Find a way to hang an 8 mm glass rod between two cones without putting any hard edge on the glass. The rod has a round groove of 1.3 mm radius with a 6 mm root. Above and below it are plastic parts with 8.2 mm bores and 90° mouths 11.2 mm across, which are screwed towards each other until they stand 1 mm apart. The part between must go on and come off by hand, sideways, as the rod is stripped for washing. It carries about 5 N downward, sees steam at 121 °C, and must still hold the rod if it settles under the clamping load.

PTFE is soft enough for glass and bears the steam. The ring has a round section of 2.6 mm and a 6 mm bore, so it fills the groove and touches it over a wide face. Its outside is 11.2 mm, and the 90° cones push on the round section at 45°, which drives it inward into the groove as well as clamping it.

A gap of 5.2 mm is 0.8 mm less than the groove's root, so the ring doesn't fall off. Its ends are 2.6 mm high and the groove's mouth is 2.53 mm, so to snap on from the side they must spread over the full 8 mm of the rod, by 2.8 mm. That strains the back of the ring by about 6%, which PTFE bears without cracking and a hand can do, though the gap may stay a little wider afterwards. It is turned on the end of a rod, the gap milled while the rod still holds it, then parted off.

PTFE beds under load when hot, and the clamp loses its preload. The ring still stands 1.6 mm proud of the rod, except at its gap, too large for an 8.2 mm bore, so the rod can't drop.

The model, in CadQuery:

```python
"""Split ring."""

import cadquery as cq

SPLIT_BORE = 6
SPLIT_CORD = 2.6
SPLIT_GAP = 5.2
SPLIT_R = (SPLIT_BORE + SPLIT_CORD) / 2

ring = (
    cq.Workplane("XZ")
    .moveTo(SPLIT_R, 0)
    .circle(SPLIT_CORD / 2)
    .revolve(360, (0, 0, 0), (0, 1, 0))
)
gap = cq.Workplane("XY").box(
    SPLIT_BORE * 2, SPLIT_GAP, SPLIT_CORD * 2, centered=(False, True, True)
)

result = ring.cut(gap)
```
